- The sloping floor on which jar lids wait and slide down to a pick-up nest.
- Lids: soft plastic, 42 across and 7 high, a few grams each. At least two must wait on the slope.
- Slope: 40 degrees. Datum: the lower end of the sliding face, where the nest's floor begins.
- A metal side plate stands along each edge, inner faces 43 apart. Both are drilled to suit this part and held by M3 screws that reach 7 past their inner faces.
- Nothing may catch a lid's rim.
- Dry classroom; 20 a year.

Light lids slide only if friction stays well under the slope's tangent, 0.84 at 40 degrees. Acetal gives about 0.3 and needs no coating.

Two lids take 84 mm, so the bed is 104 long. It is milled from plate to 43 wide, and so sets the distance between the side plates: a 42 mm lid has 1 mm of play and stays in line.

The screws enter from the edges, which leaves the sliding face unbroken. That asks for thickness: at 8 mm, an M3 thread in the middle has 2.5 of plastic above and below. The threads are 9 deep for screws that reach 7. Two a side, 22 and 84 up from the lower end, keep the bed from tilting.

The model, in build123d:

```python
"""Chute bed."""

from build123d import *

PITCH = {3: 0.5, 4: 0.7, 5: 0.8, 6: 1.0, 8: 1.25, 12: 1.25, 16: 1.5}
CHUTE_L = 104
CHUTE_W = 43
BED_T = 8
BED_HOLES = (22, 84)
Y = Vector(0, 1, 0)
Z = Vector(0, 0, 1)
TOP = (Align.CENTER, Align.CENTER, Align.MAX)
SIDES = (-1, 1)


def on(at, way=Z, across=None):
    """A place whose z points along way."""
    return Plane(at, x_dir=across, z_dir=way).location


def block(xs, ys, zs, mode=Mode.ADD):
    with Locations((min(xs), min(ys), min(zs))):
        Box(abs(xs[1] - xs[0]), abs(ys[1] - ys[0]), abs(zs[1] - zs[0]), align=Align.MIN, mode=mode)


def hole(at, way, d, depth, lead=0.0):
    """A hole into the face that looks along way, with a 45 degree mouth."""
    with Locations(on(at, way)):
        Cylinder(d / 2, depth, align=TOP, mode=Mode.SUBTRACT)
        if lead:
            Cone(d / 2, d / 2 + lead, lead, align=TOP, mode=Mode.SUBTRACT)


def tapped(at, way, d, depth):
    """A blind thread, and the core hole that runs on below it."""
    hole(at, way, d, depth)
    hole(at, way, d - PITCH[d], depth + 2 * PITCH[d])


with BuildPart() as part:
    block((-CHUTE_L, 0), (-CHUTE_W / 2, CHUTE_W / 2), (-BED_T, 0))
    for up in BED_HOLES:
        for side in SIDES:
            tapped((-up, side * CHUTE_W / 2, -BED_T / 2), Y * side, 3, 9)

result = part.part
```
